On our wooden toy ladder truck the ladder stands on a turntable, and this is its floor. Datum: the upright turning axis and the deck's top, x forward, z up.

- It turns on the flat deck round an 8 mm steel stem. The stem's 18 mm head has its underside at z 9.5.
- Two upright cheeks stand on it at z 9, between y 21 and 33 on each side. Their 6 mm dowels reach 6 mm down at x -17 and 1, y ±27.
- The ladder pivots at x 9, z 54. Its two rails are 10 mm thick, centred on y ±15, 30 mm high, and reach 53 mm behind the pivot. This part must stop them at 60 degrees.
- The cab's walls begin at x 69.

A 90 N pull on the ladder, 57 mm above the deck, tries to tip the turret forward off its stem. Indoor use, 150 a year.

The rails' tails swing lower than this part's top face, so it needs openings as well as a stop. I rout it from 9 mm acacia, 45 x 66 mm, which leaves 0.5 mm free under the steel head. The stem's hole is 8.5 mm.

Each tail gets a slot 20.5 x 12 mm, 1 mm clear on each side. At its front end a ramp cut at 60 degrees seats the rail's lower edge over an area, not on a corner.

Tipping on the front edge, the base pulls on the head with 90 x 57 / 26 = 197 N. The wood under the head is an 18 mm tongue between the slots. I close the slots with a 4 mm bridge behind, so the tongue is held at both ends, and run the grain across the truck, along the bridge.

The slot corners remain the weak spot, at an estimated 5 MPa across the grain. The first pieces need a pull test.

The model, in CadQuery:

```python
"""Turret base, drawn about its middle plane: z 0 here is 4.5 mm above the deck's top."""

from math import radians, sin, tan
import cadquery as cq

GLUE_GAP = 0.1
GLUE_ROOM = 0.5                             # under the end of a dowel
JOINT_D = 6
JOINT_HOLE = JOINT_D + GLUE_GAP
JOINT_SHORT = 6                             # its end in a thin board
POCKET_R = 3.5                              # inside corners, for a 6 mm cutter
RAIL_H = 30
RAIL_T = 10
LADDER_W = 40
RAIL_Y = (LADDER_W - RAIL_T) / 2
LIFT = 60                                   # above level
BASE_REAR, BASE_L, BASE_T, BASE_EASE = -27, 45, 9, 1
BAY_REAR, BAY_FRONT = -23, -2.5             # a slot for each rail's tail; the wood between is held at both ends
RAMP_H, RAMP_W, RAMP_R = 6, 8, 4            # there the rails' tails seat on ramps at full lift
CHEEK_T = 12
CHEEK_JOINT_XS = (-17, 1)
PIVOT_AT = (9, 45)
RAMP_TOP = PIVOT_AT[0] + RAIL_H / 2 / sin(radians(LIFT)) - PIVOT_AT[1] / tan(radians(LIFT))
SWIVEL_HOLE = 8.5
RAIL_GAP = 1                                # to each cheek
CHEEK_SPAN = LADDER_W + 2 * RAIL_GAP
TURRET_W = CHEEK_SPAN + 2 * CHEEK_T
CHEEK_Y = (TURRET_W - CHEEK_T) / 2
BASE_JOINTS = [(x, y) for y in (-CHEEK_Y, CHEEK_Y) for x in CHEEK_JOINT_XS]

bays = (
    cq.Workplane("XY")
    .pushPoints([((BAY_REAR + BAY_FRONT) / 2, y) for y in (-RAIL_Y, RAIL_Y)])
    .rect(BAY_FRONT - BAY_REAR, RAIL_T + 2 * RAIL_GAP)
    .extrude(BASE_T / 2, both=True)
    .edges("|Z")
    .fillet(POCKET_R)
)

base = (
    cq.Workplane("XY")
    .box(BASE_L, TURRET_W, BASE_T, centered=(False, True, True))
    .translate((BASE_REAR, 0, 0))
    .edges("|Z")
    .fillet(POCKET_R)
    .cut(bays)
)

# The edges round both faces of the board
base = base.faces("<Z or >Z").edges().fillet(BASE_EASE)

result = (
    base.copyWorkplane(cq.Workplane("XY", origin=(0, 0, BASE_T / 2)))
    .pushPoints([(RAMP_TOP - RAMP_R, y) for y in (-RAIL_Y, RAIL_Y)])
    .slot2D(RAMP_W + 2 * RAMP_R, 2 * RAMP_R, 90)
    .cutBlind(-RAMP_H, taper=90 - LIFT)
    .pushPoints([(0, 0)])
    .hole(SWIVEL_HOLE)
    .pushPoints(BASE_JOINTS)
    .hole(JOINT_HOLE, JOINT_SHORT + GLUE_ROOM)
)
```
